This is the long member at each side of an underwater robot arm's welded pallet; two are needed a year, to one drawing. Lengths run from the arm's column, positive to the rear. Cross members 152 mm high meet the beam at -168, 168, 1,137 and 1,560 mm, and a front member closes the frame at -358 mm. A deck's side wall stands along the outer top edge from 690 to 1,540 mm. On top stand handrail posts at 37 and 612 mm, each with two M5 screws 30 mm apart across the beam, and lifting rings at -45 and 1,650 mm, each with two M10 studs 44 mm apart across it. Hold-down clamps with two M6 screws, 36 mm apart in height, sit at -215 and 1,470 mm, 70 mm above the floor. The arm can tilt the pallet with 2.7 kN m, shared by both beams, and one ring may lift 1.7 kN. It works in treated fresh water.

The beam has to match 152 mm cross members, take clamps on its side and carry rings on top. An I-section gives a flat top and an open web for this, where a closed tube would hide the nuts and hold water.

I take 6061-T6 section, 152.4 x 101.6 mm, sawn to 2,093 mm. Half the tilting moment, 1.35 kN m on a section modulus of 117,000 mm³, stresses it to 12 MPa, which leaves plenty for the softened metal at the welds.

The flanges are 7.4 mm thick, enough for the posts' M5 threads without nuts. The rings' studs pass through 11 mm holes and take nuts below, clear of the root radius. The clamps' holes go through the 4.8 mm web. All holes lie evenly about the web, so the same beam fits left and right. It is too long for the mill, so the holes are drilled in a jig, and the burr is filed off the sawn ends before welding.

The model, in build123d:

```python
"""Side beam."""

import math
from functools import cache
from typing import NamedTuple
from build123d import *

EDGE = 0.5  # lead-in on turned edges, and the break on cut edges that a hand meets
SEAL_LEAD, LEAD_TURNED, LEAD_MILLED = 0.9, 20, 30  # at each bore that an O-ring enters, standing 0.5 proud: the cone's width, and its angle to the axis
PITCHES = {3: 0.5, 4: 0.7, 5: 0.8, 6: 1, 8: 1.25, 10: 1.5, 12: 1.75, 24: 1.5, 170: 1.5}
CLEARANCE = {3: 3.4, 4: 4.5, 5: 5.5, 6: 6.6, 8: 9, 10: 11, 12: 13.5}  # ISO 273, medium
DRILL_POINT = 118
BEAM_H = 152.4
BEAM_W = 101.6
BEAM_FLANGE = 7.4
BEAM_WEB = 4.8
BEAM_ROOT = 7.6
STOCK_ROUND = 0.8  # on the corners of the extruded sections
SIDE_FRONT = -358
SIDE_REAR = 1735
POST_BOLT_R = 15
SIDE_RAIL_Y = (37, 612)
EYE_Y = (-45, 1650)
EYE_SPAN = 44
CLAMP_Y, CLAMP_Z, CLAMP_BOLTS = (-215, 1470), 70, 36


def tan(degrees):
    return math.tan(math.radians(degrees))


def facing(at, way, x=None):
    """A place whose z axis points that way."""
    return Plane(at, x_dir=x, z_dir=way).location


def section(outline, edge=EDGE):
    """Half section of a turned piece from corners (r, z). Outer corners get a lead-in; a third number is another chamfer, or a radius if negative."""
    corners = [Vector(p[0], p[1]) for p in outline]
    sense = sum(a.cross(b).Z for a, b in zip(corners, corners[1:] + corners[:1]))
    with BuildSketch(mode=Mode.PRIVATE) as sketch:
        Polygon(*(corners if sense > 0 else corners[::-1]), align=None)
        for k, at in enumerate(corners):
            come, go = at - corners[k - 1], corners[(k + 1) % len(corners)] - at
            outer = come.normalized().cross(go.normalized()).Z * math.copysign(1, sense) > 0.99 and at.X > 0
            size = outline[k][2] if len(outline[k]) > 2 else edge * outer
            if size:
                corner = sketch.vertices().sort_by_distance(at)[0]
                chamfer(corner, size) if size > 0 else fillet(corner, -size)
    return Plane.XZ * sketch.sketch


def seal_lead(r, z, way, angle=LEAD_TURNED):
    """Corners of an O-ring's lead-in, from the face z into a bore of radius r, which runs that way along z."""
    return [(r + SEAL_LEAD, z, 0), (r, z + way * SEAL_LEAD / tan(angle), 0)]


class Holes(NamedTuple):
    """Holes of one size. Each place lies on the face, with z pointing out of it."""
    at: list
    d: float
    depth: float
    kind: str = "drill"  # or "tap", "ream", "flat" (with a flat floor)
    blind: bool = False
    head: tuple = (0, 0)  # counterbore: diameter, depth
    sink: float = 0  # diameter of a 90 degree countersink
    sealed: bool = False  # it has an O-ring's lead-in

    @property
    def pilot(self):
        """Diameter and full depth of the drilled hole."""
        if self.kind == "tap":
            return round(self.d - PITCHES[self.d] + 0.001, 1), self.depth + 2 * PITCHES[self.d]
        return (math.floor(10 * self.d - 1) / 10, self.depth + 0.7) if self.kind == "ream" else (self.d, self.depth)


def clear(at, m, depth, head=(0, 0), sunk=None):
    """Clearance holes; sunk: how far a countersunk head (ISO 10642) lies under the face."""
    return Holes(at, CLEARANCE[m], depth, head=head, sink=0 if sunk is None else 2.24 * m + 2 * sunk)


def tapped(at, m, depth, blind=True):
    return Holes(at, m, depth, "tap", blind)


@cache
def hole_room(holes):
    r, (pilot, deep), (head, seat) = holes.d / 2, holes.pilot, holes.head
    mouth = [(head / 2, 0), (head / 2, -seat), (r, -seat)] if head else [(holes.sink / 2, 0), (r, r - holes.sink / 2)] if holes.sink else [(r, 0)]
    if holes.sealed:
        mouth = seal_lead(r, 0, -1, LEAD_MILLED)
    floor = [(0, -holes.depth)]
    if holes.blind:
        floor = [(pilot / 2, -holes.depth), (pilot / 2, -deep), (0, -deep - pilot / 2 / tan(DRILL_POINT / 2))]
    with BuildPart(mode=Mode.PRIVATE) as room:
        revolve(section(list(dict.fromkeys([(0, 0), *mouth, (r, -holes.depth), *floor])), 0), Axis.Z)
    return room.part


def drill(patterns):
    """Cuts the hole patterns into the part that is being built."""
    for holes in patterns:
        room = hole_room(holes._replace(at=None))
        with Locations(*holes.at):
            add(room, mode=Mode.SUBTRACT)


POST_BOLT_AT = [Pos(x, 0) for x in (-POST_BOLT_R, POST_BOLT_R)]
EYE_LEG_AT = [Pos(x, 0) for x in (-EYE_SPAN / 2, EYE_SPAN / 2)]
CLAMP_BOLT_AT = [facing((BEAM_WEB / 2, 0, CLAMP_Z + z), (1, 0, 0)) for z in (-CLAMP_BOLTS / 2, CLAMP_BOLTS / 2)]
SIDE_BEAM_HOLES = [tapped([Pos(0, y, BEAM_H) * at for y in SIDE_RAIL_Y for at in POST_BOLT_AT], 5, BEAM_FLANGE, False),
                   clear([Pos(0, y, BEAM_H) * at for y in EYE_Y for at in EYE_LEG_AT], 10, BEAM_FLANGE), clear([Pos(0, y, 0) * at for y in CLAMP_Y for at in CLAMP_BOLT_AT], 6, BEAM_WEB)]


def beam_section():
    with BuildSketch(mode=Mode.PRIVATE) as beam:
        Rectangle(BEAM_W, BEAM_H)
        with Locations((-BEAM_WEB / 2 - BEAM_W / 2, 0), (BEAM_WEB / 2 + BEAM_W / 2, 0)):
            RectangleRounded(BEAM_W, BEAM_H - 2 * BEAM_FLANGE, BEAM_ROOT, mode=Mode.SUBTRACT)
        fillet([v for v in beam.vertices() if abs(v.X) > BEAM_W / 2 - 0.01], STOCK_ROUND)
    return Pos(0, BEAM_H / 2) * beam.sketch


with BuildPart() as beam:
    extrude(Plane.XZ.offset(-SIDE_REAR) * beam_section(), SIDE_REAR - SIDE_FRONT)
    drill(SIDE_BEAM_HOLES)

result = beam.part
```
